Frame of a small belt-driven stage. Datum: x from the motor end, y from the middle towards the motor, z from mid-height.
- Rail, 12 wide, on the top face (z = 12.7, y = 0), x = 53.5 to 353.5. Twelve M3 screws, 25 apart from x = 63.5, thread into a loose 6 mm square bar inside.
- Belt, 6 wide, at y = 12.7; teeth reach z = ±5.36, backs ±6.74. Clamps 5.6 wide follow the upper run from above, down to z = 5.1.
- Pulley, 18 across, axis x = 27, z = 0, enters from the side face y = 25.4; its shaft ends 19 deep. A guard 19.6 high reaches 10.95 outboard of the axis. Both slide 3 outward. A set screw at y = 20.8 needs a key from below.
- End pieces at x = 0 and 378, each on two 1/4-20 screws at y = ±12.7.
- Users' 10-series T-slot nuts, 25.4 grid, in both side slots and the lower slot at y = -12.7. The lower slot at y = 12.7 holds the belt's return run: it takes only flat nuts, up to 3 thick, and screws that reach no more than 5.4 into the profile.
- Loads: 186 N pressing on the far end, 800 N knocks along the top.
- 200 a year.

The users' nuts and the 25.4 grid point to a standard 1 × 2 inch T-slot profile in 6063-T6, sawn to 378 mm and anodised. Its slots also house the belt: the floor is 4.5 from mid-height and the lips' underside 10.5, so the belt runs between them. The mouth is 6.5 wide, which leaves the clamps 0.45 a side.

The pulley's pocket is milled 33 long, 20 high and 20 deep. That leaves 1 mm above and below the flanges and 1 mm past the shaft. It starts at x = 12, so the guard can move out 4 mm. At 20 high it stops 0.5 short of the lips. Corners are R4.5 for the cutter.

The top wall is 2.2 thick, too thin for good M3 threads, so the rail's holes are plain 3.2 and the bar inside takes the threads. A 4 mm hole in the underside lets a key reach the set screws. It lines up only while the pulley is within 1 mm of x = 27; from further out, the pulley is slid back first. The two core holes are tapped 1/4-20, 15 deep, at both ends; at the motor end the pocket cuts the one on the belt's side to 12.

The part in CadQuery (millimetres):

```python
"""Body."""

import math
import cadquery as cq

UNC = 6.35
M3_CLOSE = 3.2
GRID = 25.4
BODY_L, BODY_W, BODY_H, BODY_R = 378, 2 * GRID, GRID, 1.5
SLOT_Y = GRID / 2
MOUTH, LIP, LIP_R = 6.5, 2.2, 0.5
SLOT_W, SLOT_DEPTH, WEB = 14.8, 8.2, 2.2
CORE_HOLE = 5.2
END_TAP = 15
POCKET_X, POCKET_L = 28.5, 33
POCKET_H, POCKET_R, POCKET_DEPTH = 20, 4.5, 20
KEY_HOLE = 4
TOP = BODY_H / 2
CORE = TOP - SLOT_DEPTH
UNDER_LIP = TOP - LIP
SLOT_FLOOR, SLOT_KNEE = CORE - WEB / math.sqrt(2), SLOT_W / 2 + WEB / math.sqrt(2)
RAIL_X = 53.5
RAIL_FIRST, RAIL_PITCH, RAIL_HOLES = 10, 25, 12
MOTOR_X = 27
FLANGE_T = 1
TRACK_W = 7
HUB_L = 7.2
SET_SCREW_Z = -TRACK_W / 2 - FLANGE_T - HUB_L / 2
RAIL_SCREWS_X = [RAIL_X + RAIL_FIRST + k * RAIL_PITCH for k in range(RAIL_HOLES)]
SET_SCREW_Y = SLOT_Y - SET_SCREW_Z


def is_corner(edge):
    c = edge.Center()
    return abs(c.y) > BODY_W / 2 - 0.01 and abs(c.z) > TOP - 0.01


def body_section():
    """Six T-slots round two cores, and a hollow between the cores."""
    half = [(SLOT_FLOOR, CORE), (SLOT_W / 2, SLOT_KNEE), (SLOT_W / 2, UNDER_LIP), (MOUTH / 2, UNDER_LIP), (MOUTH / 2, TOP)]
    quarter = [(SLOT_Y - CORE, SLOT_FLOOR), (SLOT_Y - SLOT_KNEE, SLOT_W / 2), (SLOT_Y - SLOT_KNEE, UNDER_LIP)]
    upper = quarter + [(-u, v) for u, v in reversed(quarter)]
    slot = (
        cq.Workplane("YZ")
        .polyline(half + [(-u, v) for u, v in reversed(half)])
        .close()
        .extrude(BODY_L)
    )
    hollow = (
        cq.Workplane("YZ")
        .polyline(upper + [(-u, -v) for u, v in upper])
        .close()
        .extrude(BODY_L)
    )
    section = cq.Workplane("YZ").rect(BODY_W, BODY_H).extrude(BODY_L)
    for side in (-1, 1):
        for turn in (0, 180, -90 * side):
            section = section.cut(
                slot.rotate((0, 0, 0), (1, 0, 0), turn).translate((0, side * SLOT_Y, 0))
            )
    section = section.cut(hollow)
    section = section.edges("|X").filter(lambda e: not is_corner(e)).fillet(LIP_R)
    section = section.edges("|X").filter(is_corner).fillet(BODY_R)
    cores = cq.Workplane("YZ").rarray(GRID, 1, 2, 1).circle(CORE_HOLE / 2).extrude(BODY_L)
    return section.cut(cores)


body = body_section()

# pulley pocket in the side face y = 25.4, long enough for the pulley and its guard to slide
pocket = (
    cq.Workplane("XZ", origin=(POCKET_X, BODY_W / 2, 0))
    .rect(POCKET_L, POCKET_H)
    .extrude(POCKET_DEPTH)
    .edges("|Y")
    .fillet(POCKET_R)
)
body = body.cut(pocket)

rail_screws = (
    cq.Workplane("XY", origin=(0, 0, TOP))
    .pushPoints([(x, 0) for x in RAIL_SCREWS_X])
    .circle(M3_CLOSE / 2)
    .extrude(-(LIP + 1))
)
body = body.cut(rail_screws)

# way for a key to the pulley's set screws, from below
key_way = cq.Workplane("XY").center(MOTOR_X, SET_SCREW_Y).circle(KEY_HOLE / 2).extrude(-TOP)
body = body.cut(key_way)

# end mount: two 1/4-20 holes, 25.4 apart, in each end
for start in (0, BODY_L - END_TAP):
    taps = (
        cq.Workplane("YZ", origin=(start, 0, 0))
        .rarray(GRID, 1, 2, 1)
        .circle(UNC / 2)
        .extrude(END_TAP)
    )
    body = body.cut(taps)

result = body
```
